In a gate lock, each of two facing key plugs needs a cam that drives the deadbolt. Both use the same piece. Datum: plug axis and the cylinder's rear face; depths run into the lock.
- The plug, 12.94 mm, ends in a tenon 8 mm across flats, from 0.05 to 3.05 mm deep, with M2.5 threads 4.2 mm either side of the axis. The cam must also keep the plug in its 13 mm bore.
- The key's tip, 2.2 mm thick, reaches 2.5 mm deep on the side opposite the bolt.
- The cam reaches the plug through a 17 mm hole in the 1.5 mm case.
- The bolt has notches 6 mm wide at a 10 mm pitch, with floors 9.5 mm from the axis, at 6 to 8 or 7.8 to 9.8 mm deep. One turn moves it one pitch.
- A catch to be lifted may begin as deep as 12.1 mm.
- The facing cam begins beyond 14.9 mm.
- Key torque up to 1.5 N·m; 120,000 a year.

One piece has to hold the plug, take its torque and reach both bolt and catch. It is a 16.5 mm hub with a pear-shaped plate, 2.2 mm thick, and a crank pin.

The pin is 4 mm across at 7 mm radius. It sweeps to 9 mm, 0.5 mm short of the notch floors. It ends 14.65 mm deep, which overlaps the catch by 2.55 mm and stays clear of the facing cam. At 1.5 N·m it pushes with 214 N in mid-step; even at its very tip, 9.3 mm from the plate, that is 317 MPa.

The hub's rim seats on the plug's shoulders and overlaps the bore, so it retains the plug with 0.05 mm of end play. An 8.2 mm socket takes the torque, and two countersunk screws only hold the cam on. A slot clears the key's tip.

Milling this shape would be slow at 120,000 a year. Sintered steel comes out of the die with socket and pin formed, and is then hardened.

The part in CadQuery (millimetres):

```python
"""Cam."""

import cadquery as cq

FLOAT, SLIP = 0.2, 0.1  # play between sliding plates; of a spigot in its hole
CLEAR = {2.5: 2.7, 4: 4.3}
SUNK_HEAD = 2.24  # an ISO 10642 head, in thread diameters
CASE_H = 29
BAND_H = 0.8
INSIDE_Z = CASE_H + BAND_H
PLUG_BORE = 13
PLUG_D = PLUG_BORE - 0.06
CAM_SCREWS = [(4.2, 0), (-4.2, 0)]
TENON_W, TENON_L, END_PLAY = 8, 3, 0.05  # the end play is a third of the pins' play in their chambers
PLUG_END = -END_PLAY - TENON_L
KEY_T = 2.2
HUB_D, CAM_T, CRANK_R, CRANK_D, CRANK_ROOT = 16.5, 2.2, 7, 4, 0.5
CAM_NOSE, CAM_NOSE_R = [(-7, -4), (0, -13), (7, -4)], 4
CAM_FLOOR = PLUG_END - SLIP  # the hub seats on the plug's shoulders, so that cut faces alone set the end play
CAM_BACK = CAM_FLOOR - CAM_T
CRANK_END = 0.25 - INSIDE_Z / 2  # the two cams' pins pass each other


def tenon_socket():
    floor = cq.Workplane("XY", origin=(0, 0, CAM_FLOOR))
    slot = floor.rect(HUB_D, TENON_W + 2 * SLIP).extrude(-CAM_FLOOR)
    key = floor.center(0, -HUB_D / 2).rect(KEY_T + 2 * FLOAT, HUB_D).extrude(-CAM_FLOOR)  # room for the key's tip
    return slot.union(key).intersect(floor.circle(PLUG_D / 2 + SLIP).extrude(-CAM_FLOOR))


back = cq.Workplane("XY", origin=(0, 0, CAM_BACK))
nose = back.polyline(CAM_NOSE).close().extrude(CAM_T).edges("|Z").edges("<Y").fillet(CAM_NOSE_R)
hub = back.circle(HUB_D / 2).extrude(-END_PLAY - CAM_BACK)
crank = back.center(0, -CRANK_R).circle(CRANK_D / 2).extrude(CRANK_END - CAM_BACK)

cam = (
    hub.union(nose)
    .union(crank)
    .edges("%CIRCLE")
    .edges(cq.selectors.NearestToPointSelector((0, -CRANK_R, CAM_BACK)))
    .fillet(CRANK_ROOT)
    .cut(tenon_socket())
)

underside = cq.Workplane(cq.Plane(origin=(0, 0, CAM_BACK), xDir=(1, 0, 0), normal=(0, 0, -1)))
cam = (
    cam.copyWorkplane(underside)
    .pushPoints(CAM_SCREWS)
    .cskHole(CLEAR[2.5], SUNK_HEAD * 2.5, 90, depth=CAM_T)
)

result = cam
```
